- Needed: 600 a year. This is the vacuum-tight core of a hand-tightened coupling for 25.4 ± 0.13 mm tube.
- Datum: its flange end. All heights are from there.
- Flange (304L): bore 25.4 up to 5.0, then a 31.5 counterbore up to 11.5. A lip 1.55 thick surrounds the bore at the datum. Permanent, helium-tight joint.
- Tube: stops at a fixed depth, pushed by 51 N; passage at least 20 mm.
- FKM O-ring 25.07 x 2.62, dry friction up to 0.7; it must not wedge when the tube enters.
- Sleeve above the ring: flat nose 30.8 across and 3.7 long, then a 33.2 collar. It presses with 500 N, and up to 2,740 N if abused; the nose must never touch the ring's seat.
- Nut: 1-3/8-20 UN, 12 mm of thread; when tight its skirt reaches 12.7 below the body's free end.
- Spanners sweep in to 34.7 diameter up to height 22; the nut stays above them.
- Length at most 45. Bakes at 150 °C.

The flange joint will be a fusion weld, so the body is low-carbon 316L turned from bar. Socket, seat, counterbore and thread are cut in one chucking, which keeps ring, sleeve and nut on one axis.

At 40.7 mm long, it holds the tight nut's skirt at 28.0, above the spanners. The 31.2 mm neck clears them and lets the thread run out. The spigot is 25.3 mm outside and 22.2 inside, a 1.55 mm wall to match the flange's lip.

The bore steps out to 25.65 at height 22, which stops the tube.

The ring's counterbore is 30.9 mm wide and 5 deep. The collar lands on the body's end while the nose is still 1.3 mm above the seat. A ring between tube and cone locks when friction exceeds the tangent of half the cone's angle; at 70 degrees to the axis that is 0.70. Below the seat, a 30 degree taper leads the tube in and gives hot rubber room.

CAD program (OpenSCAD, mm):

```openscad
// Body.

$fn = 96;

EDGE = 0.2;  // broken edges
ROOT_CLEAR = 0.4;  // chamfer on the neck that clears the flange's inside corner
FLANGE_T = 12.7;
RECESS_DEPTH = 1.2;
PILOT_D = 25.4;  // stepped bore for the body
NECK_SEAT_DEPTH = 6.5;
TUBE_D = 25.4;
SOCKET_D = TUBE_D + 0.25;
THROUGH_D = 22.2;
NECK_D = 31.2;
STOP_Z = 22;
BODY_L = 40.7;
SPIGOT_D = PILOT_D - 0.1;
SPIGOT_L = FLANGE_T - NECK_SEAT_DEPTH - RECESS_DEPTH;
THREAD_D = 34.925;
THREAD_L = 12;
THREAD_CHAMFER = 0.9;
GLAND_D = 30.9;  // counterbore: centres the ring, and leaves it room to open over a tube
GLAND_DEPTH = 5;
GLAND_LEAD = 0.6;
SEAT_ANGLE = 70;  // to the axis: the ring's seat, too flat for an entering tube to wedge the ring
TAPER_ANGLE = 30;  // under the seat: leads the tube in, and gives the hot ring room to swell
TAPER_L = 1.8;
TAPER_D = SOCKET_D + 2 * TAPER_L * tan(TAPER_ANGLE);
SEAT_L = (GLAND_D - TAPER_D) / 2 / tan(SEAT_ANGLE);
RUN_OUT = (THREAD_D - NECK_D) / 2;
LEAD_ANGLE = 15;  // lead-in for the ring and the sleeve's nose
GLAND_MOUTH = GLAND_D + 2 * GLAND_LEAD * tan(LEAD_ANGLE);

module body() {
    seat = BODY_L - GLAND_DEPTH;

    // spigot, neck, run-out, thread
    outside = [
        [SPIGOT_D / 2, 0],
        [SPIGOT_D / 2, SPIGOT_L],
        [NECK_D / 2 - ROOT_CLEAR, SPIGOT_L],
        [NECK_D / 2, SPIGOT_L + ROOT_CLEAR],
        [NECK_D / 2, BODY_L - THREAD_L - RUN_OUT],
        [THREAD_D / 2, BODY_L - THREAD_L],
        [THREAD_D / 2, BODY_L - THREAD_CHAMFER],
        [THREAD_D / 2 - THREAD_CHAMFER, BODY_L]
    ];

    // lead-in, counterbore, seat, taper, socket, tube stop, through bore
    inside = [
        [GLAND_MOUTH / 2, BODY_L],
        [GLAND_D / 2, BODY_L - GLAND_LEAD],
        [GLAND_D / 2, seat],
        [TAPER_D / 2, seat - SEAT_L],
        [SOCKET_D / 2, seat - SEAT_L - TAPER_L],
        [SOCKET_D / 2, STOP_Z],
        [THROUGH_D / 2 + EDGE, STOP_Z],
        [THROUGH_D / 2, STOP_Z - EDGE],
        [THROUGH_D / 2, 0]
    ];

    rotate_extrude()
        polygon(concat(outside, inside));
}

body();
```
